Background: a panel-mounted rotary switch has its knob in front and a moulded driver behind, and this part joins them.

- Take the outside of the 1.2 mm panel as datum. The knob's socket ends 17 mm in front of it. The driver's rear end lies 16.2 mm behind it.
- The driver's hub is about 11 mm across, since it runs in a 12 mm panel hole. The holes in hub and knob will be moulded to suit this part, with 0.1 mm of play.
- An M3 × 10 screw holds each end. In front it clamps 3.5 mm of knob and a 1 mm washer; behind, washers of 0.8 and 1 mm.
- A strong hand can put 3 N m through it when the switch is on its stop.
- Knob and driver must not slip against each other, and must come off again.
- Indoor air; 3,000 a year.

Square bar drives both plastic hubs without pins or keys and comes as stock, so each piece is only sawn to 33.2 mm, drilled, tapped and zinc plated. Mild steel is enough.

The size follows from torque and from the hub. A 6 mm square with a 3 mm thread in it sees about 70 MPa at 3 N m: 3,000 / (0.208 × 6³) = 67, and a little more for the hole. A 5 mm bar would see about 125 MPa, close to the 135 MPa or so at which this steel yields in shear. A 7 mm bar would leave under 0.5 mm of plastic at the corners of an 11 mm hub; 6 mm leaves about 1.2 mm.

Both ends are alike, so it can't go in the wrong way round. The holes are drilled 12 mm deep and tapped for 9.5 mm. The screws enter 5.5 mm in front and 8.2 mm behind, and neither reaches the end of its thread.

The model, in CadQuery:

```python
"""Shaft. Its front end lies on z = 0, 17 mm in front of the panel's outside, and z runs to the rear."""

import cadquery as cq

SHEET = 1.2
KNOB_GAP = 4
KNOB_BORE = 13
SHAFT = 6
SHAFT_END = 15
SHAFT_TAP = 9.5
SHAFT_DRILL = 12
SHAFT_LENGTH = KNOB_BORE + KNOB_GAP + SHEET + SHAFT_END

# Square bar, tapped at both ends for the screws that hold knob and driver
shaft = cq.Workplane("XY").box(SHAFT, SHAFT, SHAFT_LENGTH, centered=(True, True, False))
for end in ("<Z", ">Z"):
    shaft = (
        shaft.faces(end).workplane().hole(2 * 1.5, SHAFT_TAP)
        .faces(end).workplane().hole(2 * 1.25, SHAFT_DRILL)
    )

result = shaft
```
